- The shaft of a 2 hp motor: 8.1 N m at 1,750 rpm.
- Datum: the motor's mounting face; positive toward the fan.
- Drive end, a NEMA standard: 22.225 diameter from -54 to 0, with a 3/16 in square key 28 long.
- Front bearing: bore 25, from 8 to 23, fitted from the drive end.
- Rotor stack: bore 32, from 75 to 185, pressed on from the drive end.
- Rear bearing: bore 17, from 268 to 280, fitted from the fan end.
- Fan: D-shaped bore, 16 with a flat 6.5 from the axis, from 293 to 303, held by a 12 mm snap-on clip.
- The fan cover's outer face is at 329, with an 18 mm eye. Whatever a finger meets there must be smooth and round.
- 2,000 a year.

Since parts arrive from both ends, the thickest place is a 35 mm collar at 185 to 195, where the rotor stack stops. From there the shaft steps down both ways: 32, 31, 25 and 22.225 mm toward the drive, and 31, 22, 17, 16 and 12 mm toward the fan. Each bearing has its own shoulder.

The rotor needs no key. Its seat is 32.04 mm; even 10 MPa of grip at a friction of 0.1 holds 0.1 x 10 x π x 32 x 110 x 16 = 177 N m.

C45 bar is turned between centres, the keyseat and the fan's flat are milled, and the seats are ground. The keyseat has round ends, which trap the key. Torsion beside it is about 5.5 MPa.

Past the clip's groove the shaft becomes a plain 12 mm nose with a chamfered end. It stops 8 mm behind the cover's face, and a finger in the eye meets nothing else.

CAD program (FreeCAD, mm):

```python
"""Motor shaft."""

import FreeCAD as App
import Part
from FreeCAD import Vector
import math

FRONT_BRG, REAR_BRG = (25, 52, 15), (17, 40, 12)  # 6205, 6203
SEAT_FIT = 0.01
SHAFT_D = 22.225
SHAFT_OUT = 54
KEY = 4.76
KEY_L = 28
KEY_FLOOR = 8.47
CENTRE_DEPTH, CENTRE_R = 4, 2.3  # 60 degree centre holes
SHELL_TO = 282
CORE_FROM = 75
CORE_L = 110
ROTOR_BORE = 32
SHIELD_T = 8
WAVE_GAP = 2
REAR_BRG_Z = SHELL_TO - WAVE_GAP - REAR_BRG[2]
FAN_Z = 293
FAN_L = 10
FAN_BORE = 16
FAN_FLAT = 6.5
CLIP_D = 12
CLIP_T = 1.3
CLIP_Z = FAN_Z + FAN_L + 0.15
COVER_Z = 329
FLAT_END, SHAFT_END, SHAFT_NOSE_D = CLIP_Z + 4, COVER_Z - 8, 12  # all that a finger meets in the cover's eye is a smooth, round nose


def eased(points):
    """A closed outline in which each corner (r, z, c) has a chamfer of c."""
    out = []
    for before, p, after in zip([points[-1], *points], points, [*points[1:], points[0]]):
        if len(p) == 2:
            out.append(p)
            continue
        for q in (before, after):
            f = p[2] / math.hypot(q[0] - p[0], q[1] - p[1])
            out.append((p[0] + (q[0] - p[0]) * f, p[1] + (q[1] - p[1]) * f))
    return out


def turned(points):
    """A body of revolution about z, with chamfers."""
    corners = [Vector(r, 0, z) for r, z in eased(points)]
    face = Part.Face(Part.makePolygon(corners + corners[:1]))
    return face.revolve(Vector(0, 0, 0), Vector(0, 0, 1), 360)


def keyseat(floor, at, length, width):
    """A round-ended keyseat on the +x side of a shaft along z."""
    r = width / 2
    low, high = at - length / 2 + r, at + length / 2 - r
    a, b = Vector(floor, -r, low), Vector(floor, -r, high)
    c, d = Vector(floor, r, high), Vector(floor, r, low)
    slot = Part.Wire([
        Part.LineSegment(a, b).toShape(),
        Part.Arc(b, Vector(floor, 0, high + r), c).toShape(),
        Part.LineSegment(c, d).toShape(),
        Part.Arc(d, Vector(floor, 0, low - r), a).toShape(),
    ])
    return Part.Face(slot).extrude(Vector(10, 0, 0))


def flat_ring(outside, inside, thick):
    return Part.makeCylinder(outside / 2, thick).cut(Part.makeCylinder(inside / 2, thick))


CORE_TO = CORE_FROM + CORE_L
FRONT_SEAT, CORE_SEAT, REAR_SEAT = (FRONT_BRG[0] + SEAT_FIT) / 2, ROTOR_BORE / 2 + 0.02, (REAR_BRG[0] + SEAT_FIT) / 2
MOTOR_SHAFT = [(0, CENTRE_DEPTH - SHAFT_OUT), (CENTRE_R, -SHAFT_OUT), (SHAFT_D / 2, -SHAFT_OUT, 0.8), (SHAFT_D / 2, 0), (FRONT_SEAT, 0, 0.8), (FRONT_SEAT, SHIELD_T + FRONT_BRG[2]), (15.5, SHIELD_T + FRONT_BRG[2], 0.5),
               (15.5, CORE_FROM - 3), (CORE_SEAT, CORE_FROM), (CORE_SEAT, CORE_TO), (17.5, CORE_TO), (17.5, CORE_TO + 10), (15.5, CORE_TO + 14), (15.5, REAR_BRG_Z - 20),
               (11, REAR_BRG_Z - 10), (11, REAR_BRG_Z, 0.5), (REAR_SEAT, REAR_BRG_Z), (REAR_SEAT, SHELL_TO - 1), (FAN_BORE / 2, SHELL_TO), (FAN_BORE / 2, FLAT_END, 0.8),
               (SHAFT_NOSE_D / 2, FLAT_END), (SHAFT_NOSE_D / 2, SHAFT_END, 1.5), (CENTRE_R, SHAFT_END), (0, SHAFT_END - CENTRE_DEPTH)]
MOTOR_KEY_AT = -SHAFT_OUT + KEY_L / 2 + 2

shaft = turned(MOTOR_SHAFT)
shaft = shaft.cut(keyseat(KEY_FLOOR, MOTOR_KEY_AT, KEY_L, KEY))
shaft = shaft.cut(Part.makeBox(5, FAN_BORE, FLAT_END - FAN_Z, Vector(FAN_FLAT, -FAN_BORE / 2, FAN_Z)))
shaft = shaft.cut(flat_ring(FAN_BORE + 2, CLIP_D, CLIP_T + 0.05).translated(Vector(0, 0, CLIP_Z)))

result = shaft.removeSplitter()
Part.show(result)
```
